- Fixed axle for the large central gear of a lift; it also holds a camera-type floor reader.
- Datum: the flat underside of the lift's cast base, z = 0, and the gear's axis. The base can be bored and drilled.
- Bearing: 70 x 90 x 10 mm, its inner ring from z = -13 to -23. That ring is 76.4 mm across and must come off for service. The gear turns round it, with an 86 mm bore above the bearing.
- Reader: barrel 41.8 mm, pointing up along the axis through this part; its 72 mm head seats at z = -30.
- A grease pan's collar, 74 mm inside, surrounds the lowest 3 mm.
- Tooth forces: about 0.9 kN sideways.
- One in each robot, 1,000 a year.

Apart from its screw holes, everything on this part is round and on one axis, so it is turned from 6061 bar. A wall of 14 mm between bore and bearing seat carries 0.9 kN easily in aluminium.

At the top a 48 mm pilot, 4 mm high, centres the hub in the base. Below it a 76 mm shoulder backs the bearing; it stays within the inner ring's 76.4 mm and doesn't touch the seal. The seat is 0.015 mm under 70 mm, so the ring slides on by hand, and a groove below takes a circlip.

The 42 mm bore clears the reader's barrel by 0.1 mm all round. Four M5 threads in the top face hold the hub to the base, and four M4 threads in the lower face hold the reader. The two sets are turned 45 degrees to each other.

The model, in FreeCAD:

```python
"""Gear hub."""

import math
import FreeCAD as App
import Part
from FreeCAD import Vector


def circle_of(radius, count, first=0, about=(0, 0)):
    """Evenly spaced points on a bolt circle."""
    turns = [math.radians(first + 360 * k / count) for k in range(count)]
    return [(about[0] + radius * math.cos(t), about[1] + radius * math.sin(t)) for t in turns]


BASE_Z = 75
SEAT_FREE = 0.015
GEAR_Z = 52
GEAR_BEARING = (70, 90, 10)
GEAR_HUB_BORE, GEAR_HUB_PILOT, GEAR_HUB_D, GEAR_HUB_Z, GEAR_HUB_SCREWS = 42, (48, 4), 77, 45, circle_of(30, 4)
CIRCLIP = (67, 2.5, 2.65)  # DIN 471, 70
READER_SCREWS = circle_of(28, 4, 45)
PITCH = {3: 0.5, 4: 0.7, 5: 0.8, 6: 1, 8: 1.25, 10: 1.5, 12: 1}
LEAD_IN = 0.5


def holes(z, way, points, d, depth):
    """Holes into a level face at height z that looks up (way 1) or down (way -1)."""
    return [Part.makeCylinder(d / 2, depth, Vector(x, y, z), Vector(0, 0, -way)) for x, y in points]


def tapped(z, way, points, m, depth):
    """Blind threads, drilled three pitches deeper."""
    return holes(z, way, points, m, depth) + holes(z, way, points, m - PITCH[m], depth + 3 * PITCH[m])


def sleeve(outer, bore, z0, z1):
    """A ring from z0 to z1."""
    ring = Part.makeCylinder(outer / 2, z1 - z0, Vector(0, 0, z0))
    return ring.cut(Part.makeCylinder(bore / 2, z1 - z0 + 2, Vector(0, 0, z0 - 1)))


def make_gear_hub():
    """Hollow, for the code reader's barrel. The bearing's standing ring slides on, and a circlip holds it.

    Heights here are from the floor: the base's underside, z = 0 in the brief, is at BASE_Z = 75.
    """
    seat, shoulder, pilot = (GEAR_BEARING[0] - SEAT_FREE) / 2, GEAR_Z + GEAR_BEARING[2], GEAR_HUB_PILOT[0] / 2 - 0.01
    top = BASE_Z + GEAR_HUB_PILOT[1]
    hub = Part.makeCone(seat - 1, seat, 1, Vector(0, 0, GEAR_HUB_Z))
    hub = hub.multiFuse([
        Part.makeCylinder(seat, shoulder - GEAR_HUB_Z - 1, Vector(0, 0, GEAR_HUB_Z + 1)),
        Part.makeCylinder(GEAR_HUB_D / 2 - 0.5, BASE_Z - shoulder, Vector(0, 0, shoulder)),
        Part.makeCylinder(pilot, top - LEAD_IN - BASE_Z, Vector(0, 0, BASE_Z)),
        Part.makeCone(pilot, pilot - LEAD_IN, LEAD_IN, Vector(0, 0, top - LEAD_IN)),
    ]).removeSplitter()
    hub = hub.cut(Part.makeCylinder(GEAR_HUB_BORE / 2, top - GEAR_HUB_Z + 2, Vector(0, 0, GEAR_HUB_Z - 1)))
    hub = hub.cut(sleeve(GEAR_HUB_D, CIRCLIP[0], GEAR_Z - CIRCLIP[2], GEAR_Z))
    for hole in tapped(BASE_Z, 1, GEAR_HUB_SCREWS, 5, 13) + tapped(GEAR_HUB_Z, -1, READER_SCREWS, 4, 9):
        hub = hub.cut(hole)
    return hub


result = make_gear_hub()
Part.show(result)
```
